A loose ring, exactly 32 mm high, fills part of the length beside a moulding cutter on a ground 32 mm h6 shaft, and users slide it on and off by hand in dusty, damp workshops. It may sit against another ring, a cutter, or the shaft's shoulder, which bears between 33 and 38 mm diameter and has a 30 mm relief 3.5 mm high at its root; up to 21 kN squeezes it, and it turns at 10,000 rpm. Stock passes close by, so it must stay within 56 mm across; 1,000 are made a year.

Parallel faces matter most here, because a tilted ring bends the shaft when it is clamped. The ring is turned from thick C45 tube, with the bore and one face cut in one chucking, and both faces are then ground. Blackening and oil slow the rust.

The bore is 32.04 mm. That slides by hand and lets the ring sit at most about 0.02 mm off centre on a 32 mm shaft. At 50 mm across, the ring stays 6 mm inside the limit and has a wall of 9 mm.

The hardest contact is the shoulder. With a 0.5 mm bore chamfer the contact starts at 33.04 mm, so 21,000 N / 277 mm² = 76 MPa, which C45 carries without hardening. The outer edges have 0.7 mm chamfers, so they don't cut fingers or raise burrs on the ground faces.

CAD program (CadQuery, mm):

```python
"""Spacer 32."""

import cadquery as cq

SEAT_D = 32  # h6, for cutters with the standard 32 mm bore
SPACER_D, SPACER_CHAMFER = 50, 0.7
SPACER_BORE, BORE_CHAMFER = SEAT_D + 0.04, 0.5  # F7, a slide fit on the standard seat
height = 32

spacer = (
    cq.Workplane("XY")
    .circle(SPACER_D / 2)
    .circle(SPACER_BORE / 2)
    .extrude(height)
    .edges(cq.selectors.RadiusNthSelector(-1))
    .chamfer(SPACER_CHAMFER)
    .edges(cq.selectors.RadiusNthSelector(0))
    .chamfer(BORE_CHAMFER)
)

result = spacer
```
